- Makes a pattern of glowing lines on top of a patrol robot's head, to be seen from all sides at night.
- Datum: the head's vertical axis and the centre of its sphere, radius 158 mm.
- It lies in the crown, a translucent cap 6 mm thick that reaches 112 mm from the axis and is painted outside. Its top is cut flat 152 mm above the sphere's centre. Grooves will be cut to suit the guide, 2 mm deep at most.
- A ring of LEDs, 44 to 184 mm in diameter, lights the cap from below.
- A camera dome with its gasket, 78 mm in diameter, stands in the middle and must stay clear.
- Sun, rain, -10 to 45 °C. It carries no load.
- 50 a year, set in by hand.

The fitter should lay in one piece, not twenty strips, so I join all the lines. An inner ring runs round the camera's gasket from 39 to 42 mm radius. Twenty spokes lead out to a ring at 85 mm, which still lies over the LEDs. Every line is 3 mm wide.

The piece follows the sphere. It reaches 1.5 mm below the sphere's surface, within the 2 mm allowed, and stands 0.4 mm above it, or up to 1.5 mm on the flat round the camera. So light also leaves by the edges and the lines show from the side.

A curved lattice 1.9 mm thick can't be cut from flat sheet without springing out of its groove. I print it in tinted resin, which lets light through and keeps the thin lines sharp. Sunlight can yellow and embrittle the resin, so its life outdoors is to be tested.

The model, in FreeCAD:

```python
"""Crown light guide. z = 0 is the ground, 691 mm below the centre of the head's sphere."""

import FreeCAD as App
import Part
from FreeCAD import Vector

HEAD_R = 158
HEAD_Z = 691
HALO_R = 85
CROWN_LINES = 20
BUBBLE_R = 38


def ball(off=0):
    centre = Vector(0, 0, HEAD_Z)
    return Part.makeSphere(HEAD_R + off, centre).rotated(centre, Vector(0, 0, 1), 90)


LINE_W = 3
LINE_DEPTH = 1.5


def ring(inner_r, z, height):
    base = Vector(0, 0, z)
    outer = Part.makeCylinder(inner_r + LINE_W, height, base)
    return outer.cut(Part.makeCylinder(inner_r, height, base))


def crown_lines():
    z = HEAD_Z + 100
    height = 80
    halo = ring(HALO_R - LINE_W / 2, z, height)
    bubble = ring(BUBBLE_R + 1, z, height)

    # the spokes run from the middle of the bubble ring to the middle of the halo
    start = BUBBLE_R + 1 + LINE_W / 2
    spoke = Part.makeBox(HALO_R - start, LINE_W, height, Vector(start, -LINE_W / 2, z))
    spokes = [
        spoke.rotated(Vector(0, 0, 0), Vector(0, 0, 1), i * 360 / CROWN_LINES)
        for i in range(CROWN_LINES)
    ]
    return halo.multiFuse([bubble] + spokes).removeSplitter()


guide = crown_lines()
guide = guide.common(ball(0.4))
guide = guide.cut(ball(-LINE_DEPTH))

result = guide.removeSplitter()
Part.show(result)
```
